Needed: the post that carries the patrol robot's upper deck, where the camera tower stands. There are four to a robot, 400 a year.

Datum is the top face of the lower plate, which is 5 mm aluminium with a 9 mm hole. Directly under that hole, against the plate's underside, stands another post with an M8 thread 20 deep. The two posts should clamp the plate between them. The deck's underside is 176 above the datum; the deck is 5 thick, also with a 9 mm hole, and an M8 x 20 screw comes down through it.

A push on the tower loads each post with about 115 N along its axis and 12.5 N sideways at the deck. The electronics around it leave room for a spanner from the side. Dry to damp, indoors.

The post has to reach through the lower plate and pull on the thread beneath, so its foot is a threaded M8 stud in one piece with the bar. At 20 long it passes the 5 mm plate and enters 15, short of the bottom of the 20 mm thread. This clamps the plate with no loose screw.

The body is 16 mm hexagon bar, 176 between its shoulders, so a spanner from the side drives it home. The top is tapped M8, 20 deep, and the deck's screw enters 15.

The weakest section is the stud's core, about 6.5 mm. If both ends stay upright, 12.5 N over half of 176 gives 1.1 N m there, or about 41 MPa, even before the clamped shoulder takes its share. Free-cutting steel carries that easily and turns quickly. The ends are chamfered, the stud's tip has a 1 mm lead, and the post is zinc plated.

The part in CadQuery (millimetres):

```python
"""Tall post."""

import math
import cadquery as cq

WALL = 3  # of the robot's plastic cover, on which the lower plate lies
MIDDLE_Z = 186
ROOF_Z = MIDDLE_Z + WALL
ROOF_T = 5
ROOF_TOP = ROOF_Z + ROOF_T
DECK_Z = 370
POST_FLATS, POST_THREAD, POST_STUD = 16, 20, 20


def turned(*profile):
    """Revolves a section of (radius, z) about Z."""
    return cq.Workplane("XZ").polyline(profile).close().revolve(360, (0, 0), (0, 1))


TALL_POST_L = DECK_Z - ROOF_TOP


def hexagon_post(length):
    """Hexagon bar, chamfered at both ends and tapped M8 at the top."""
    corner = POST_FLATS / math.sqrt(3)
    return (
        cq.Workplane("XY")
        .polygon(6, 2 * corner)
        .extrude(length)
        .intersect(
            turned(
                (0, 0),
                (POST_FLATS / 2 - 0.5, 0),
                (POST_FLATS / 2 + 1.5, 2),
                (POST_FLATS / 2 + 1.5, length - 2),
                (POST_FLATS / 2 - 0.5, length),
                (0, length),
            )
        )
        .faces(">Z")
        .workplane(origin=(0, 0, length))
        .cboreHole(6.8, 8, POST_THREAD, depth=POST_THREAD + 4)
    )


result = hexagon_post(TALL_POST_L).union(
    turned((0, 0), (0, -POST_STUD), (3, -POST_STUD), (4, 1 - POST_STUD), (4, 0))
)
```
